A plug-in box hangs on its trunking by hooks, and this is the rear one on each side; 8,000 a year. Take the shaft axis as datum, with "out" away from the trunking.

The shaft is 6 mm steel with a 2.5 mm cross hole, and turns the hook 9 degrees outward to release. The box floor lies from 3 to 4 mm below the axis, with an opening 15 mm along the shaft, from 6 mm in to 13.5 mm out. The floor should also stop the hook's inward swing.

With the box seated, the trunking's seam has its underside 41 mm below the axis and reaches 3 mm out. Above it the side bulges equally far, down to 17.5 mm below the axis, then slopes in to 4 mm inside it by 25 mm. The hook must ride over this bulge when pushed on, and stay open until the box is nearly down. Worst load: 130 N, box hanging and a cord tugged. It must not pull itself open.

What matters most is where the load passes. The lip reaches 2.5 mm inside the axis and the seam ends 3 mm outside it, so the pull runs almost straight through the shaft and has no lever to open the hook. The lip lies 41.5 mm down, for 0.5 mm of play.

The neck has to pass outside the bulge, from 3.8 to 12 mm out. That offset bends it: 130 N x 8 mm on a section modulus of about 150 mm³ gives 7 MPa, easy for glass-filled polyamide, which also stands the snapping.

A slanted nose below the lip rides over the bulge. A lug 26 to 30 mm down then rests on it and keeps the hook out until the slope lets it in. A heel beside the neck lands on the floor as the stop.

The hook is 14 mm wide and cored from both faces to a 3.4 mm web, for even walls. The mould parts in the middle plane, with the bore along the pull; the cross-pin hole is drilled afterwards.

The model, in CadQuery:

```python
"""Rear hook."""

import cadquery as cq

DRAFT = 0.6
SHEET = 1
WAIST = 68
BOX_Z = 36
CLAMP_Y = 72
CLAMP_W = 14
HOOK_PLAY = 0.5
SHAFT_D, CLAMP_PIN_D, HUB_R, SHANK = 6, 2.5, 6, (3.8, 12)
SHAFT_Z = SHEET + SHAFT_D / 2


def rounded(points, r):
    """A closed outline with all its corners rounded."""
    return cq.Sketch().polygon([*points, points[0]]).vertices().fillet(r)


def hook(top, core_top):
    """Pivot along z; x points outward and y up. It takes the seam right under the pivot, so that the load can't
    turn it open. Its lug rides on the housing's bead and keeps it open until the box is nearly down."""
    catch, tip = -BOX_Z - SHEET - SHAFT_Z - HOOK_PLAY, WAIST + 1.5 - CLAMP_Y
    (inner, outer), heel = SHANK, SHEET - SHAFT_Z  # the heel stops it on the box floor
    a, b = inner + 2.7, outer - 2.7  # cored out between two flanges
    profile = rounded(
        [(tip, catch), (tip, catch - 2), (6, catch - 11), (outer, catch - 11), (outer, heel), (outer + 4, heel), (outer + 4, 0),
         *top, (-HUB_R, -2), (-3.5, -5.5), (inner, -7), (inner, -22), (-0.3, -26), (-0.3, -30), (inner, -34), (inner, catch)],
        0.6,
    )
    cores = rounded(
        [(a, -23), (2, -28), (a, -33), (a, catch - 2.7), (1, catch - 2.7), (7, catch - 8.3), (b, catch - 8.3), *core_top],
        0.8,
    )
    core = (
        cq.Workplane("XY", origin=(0, 0, -CLAMP_W / 2))
        .placeSketch(cores)
        .extrude(CLAMP_W / 2 - 1.7, taper=1)
    )
    shaft = cq.Workplane("XY").circle((SHAFT_D + 0.1) / 2).extrude(CLAMP_W / 2, both=True)
    return (
        cq.Workplane("XY")
        .placeSketch(profile)
        .extrude(CLAMP_W / 2, taper=DRAFT)
        .mirror("XY", union=True)
        .cut(core)
        .cut(core.mirror("XY"))
        .cut(shaft)
    )


def pin_hole():
    return (
        cq.Workplane("XY")
        .polyline([(-HUB_R - 1, 0), (HUB_R + 1, 0), (HUB_R + 0.25, CLAMP_PIN_D / 2), (-HUB_R - 1, CLAMP_PIN_D / 2)])
        .close()
        .revolve(360, (0, 0, 0), (1, 0, 0))
    )


def make_rear_hook(drilled=True):
    part = hook([(SHANK[1], 0), (10.5, 3.5), (3, HUB_R), (-3, HUB_R), (-HUB_R, 3)], [(9.3, 1.5), (6.5, 1.5)])
    if drilled:
        part = part.cut(pin_hole())
    return part


result = make_rear_hook()
```
